We need the internal gear of a two-stage travel drive. It turns with the hub and also forms the housing's wall between hub and cover, so it must hold oil.

Stations start at the hub's front face. Hub and cover each have a 172 mm recess, 8 mm deep; the cover's face is at 75 mm. Sixteen M8 screws on a 188 mm circle pass from cover to hub. Four 8 mm spring pins on the same circle, midway between screws, stand 12 mm out of the hub.

Four 31-tooth planets, 48 mm from the axis, run from −6.7 to 41.3 mm. Three 34-tooth planets, 45 mm from the axis, run from 65.3 to 81.3 mm. All are module 2, 25°, profile shift −0.2. A 150 mm cage stands between them. A sprocket with a 204 mm bore slides over the outside.

Rated torque is 3,800 N m, 84% of it through the four planets. 400 a year.

Both sets of planets fit the same 79 teeth: (79 − 31) and (79 − 34) at module 2 give exactly 48 and 45 mm. One set of teeth, broached right through, therefore serves both stages. Each of the four planets pushes with 0.84 × 3,800 / 0.079 / 4 = 10 kN, so the teeth are induction-hardened 42CrMo4.

The blank is turned from quenched and tempered tube. Its body is 202 mm across, to pass through the sprocket, and 75 mm long. A spigot at each end enters hub and cover by 7.5 mm. The spigots centre the gear and carry an O-ring each; they also lengthen the teeth to 90 mm, enough to cover both sets of planets.

Under the O-ring grooves 2.9 mm of metal remains outside the tooth roots. The 153.8 mm bore clears the cage by 1.9 mm. Sixteen 9 mm holes pass the screws, and four blind holes take the pins.

The model, in CadQuery:

```python
"""Ring gear. Z runs from the hub to the cover, and the hub's front face is at z = 43."""

import math
import cadquery as cq

O_GROOVE_DEPTH = 2
O_GROOVE_WIDTH = 3.4
HUB_FRONT = 43
DRUM_D = 202
REGISTER_D = 172
REGISTER_DEPTH = 8
RING_FRONT = 118
DRUM_CIRCLE = 188
DRUM_SCREWS = 16
DRUM_SCREW = 8
DRUM_DOWEL = (8, 24)
DRUM_DOWELS = 4
MODULE, SHIFT, BACKLASH, PRESSURE_ANGLE, RING_TEETH, RING_BORE = 2, 0.2, 0.1, 25, 79, 153.8
RING_SPIGOT, RING_BACK, RING_END = REGISTER_D - 0.08, HUB_FRONT - REGISTER_DEPTH + 0.5, RING_FRONT + REGISTER_DEPTH - 0.5
DRUM_O_RINGS_AT = RING_BACK + REGISTER_DEPTH / 2, RING_END - REGISTER_DEPTH / 2
CLEARANCE = {8: 9, 10: 11, 12: 13.5, 16: 17.5}
CHAMFER = 0.5


def tan(degrees):
    return math.tan(math.radians(degrees))


def polar(radius, degrees):
    return radius * math.cos(math.radians(degrees)), radius * math.sin(math.radians(degrees))


def circle_of(diameter, count, start=0):
    return [polar(diameter / 2, start + 360 * k / count) for k in range(count)]


DRUM_HOLES = circle_of(DRUM_CIRCLE, DRUM_SCREWS)
DOWEL_HOLES = circle_of(DRUM_CIRCLE, DRUM_DOWELS, 180 / DRUM_SCREWS)


def groove(diameter, root, start, width):
    """Corners of a groove in an outside diameter, in the order of rising z."""
    return [(diameter / 2, start), (root / 2, start), (root / 2, start + width), (diameter / 2, start + width)]


def o_ring_groove(diameter, bore, middle, width=O_GROOVE_WIDTH):
    return groove(diameter, bore - 2 * O_GROOVE_DEPTH, middle - width / 2, width)


def half_tooth(radius, teeth, module, shift, backlash):
    """Half the angle that an involute tooth fills at that radius."""
    involute = lambda angle: math.tan(angle) - angle
    base = module * teeth / 2 * math.cos(math.radians(PRESSURE_ANGLE))
    at_pitch = (math.pi / 2 + 2 * shift * tan(PRESSURE_ANGLE) - backlash / module) / teeth
    return math.degrees(at_pitch + involute(math.radians(PRESSURE_ANGLE)) - involute(math.acos(min(base / radius, 1))))


def ring_teeth():
    """The space inside the ring: a spur gear with a tooth on +X."""
    root, tip = RING_BORE / 2, MODULE * (RING_TEETH / 2 + 1.25 - SHIFT)
    flank = [(r, half_tooth(r, RING_TEETH, MODULE, -SHIFT, -BACKLASH)) for r in (root, 0.6 * root + 0.4 * tip, tip)]
    step, foot_half = 360 / RING_TEETH, flank[0][1]
    teeth = cq.Workplane("XY").moveTo(*polar(root, -foot_half))
    for middle in (k * step for k in range(RING_TEETH)):
        rise, fall = ([polar(r, middle + side * half) for r, half in flank] for side in (-1, 1))
        teeth = (
            teeth.threePointArc(rise[1], rise[2])
            .threePointArc(polar(tip, middle), fall[2])
            .threePointArc(fall[1], fall[0])
            .threePointArc(polar(root, middle + step / 2), polar(root, middle + step - foot_half))
        )
    return teeth.close().extrude(RING_END)


def ring_blank():
    """The turned outside of the ring, still solid in the middle."""
    spigot, drum = RING_SPIGOT / 2, DRUM_D / 2
    corners = [
        (0, RING_BACK),
        (spigot - CHAMFER, RING_BACK),
        (spigot, RING_BACK + CHAMFER),
        *o_ring_groove(RING_SPIGOT, REGISTER_D, DRUM_O_RINGS_AT[0]),
        (spigot, HUB_FRONT),
        (drum - CHAMFER, HUB_FRONT),
        (drum, HUB_FRONT + CHAMFER),
        (drum, RING_FRONT - CHAMFER),
        (drum - CHAMFER, RING_FRONT),
        (spigot, RING_FRONT),
        *o_ring_groove(RING_SPIGOT, REGISTER_D, DRUM_O_RINGS_AT[1]),
        (spigot, RING_END - CHAMFER),
        (spigot - CHAMFER, RING_END),
        (0, RING_END),
    ]
    return cq.Workplane("XZ").polyline(corners).close().revolve(360, (0, 0), (0, 1))


front = cq.Workplane("XY", origin=(0, 0, RING_FRONT))
# Seen from the hub, so y is reversed
back = cq.Workplane(cq.Plane(origin=(0, 0, HUB_FRONT), xDir=(1, 0, 0), normal=(0, 0, -1)))

gear = (
    ring_blank()
    .cut(ring_teeth())
    .copyWorkplane(front)
    .pushPoints(DRUM_HOLES)
    .hole(CLEARANCE[DRUM_SCREW])
    .copyWorkplane(back)
    .pushPoints([(x, -y) for x, y in DOWEL_HOLES])
    .cskHole(DRUM_DOWEL[0], DRUM_DOWEL[0] + 1, 90, DRUM_DOWEL[1] / 2 + 1)
)

result = gear
```
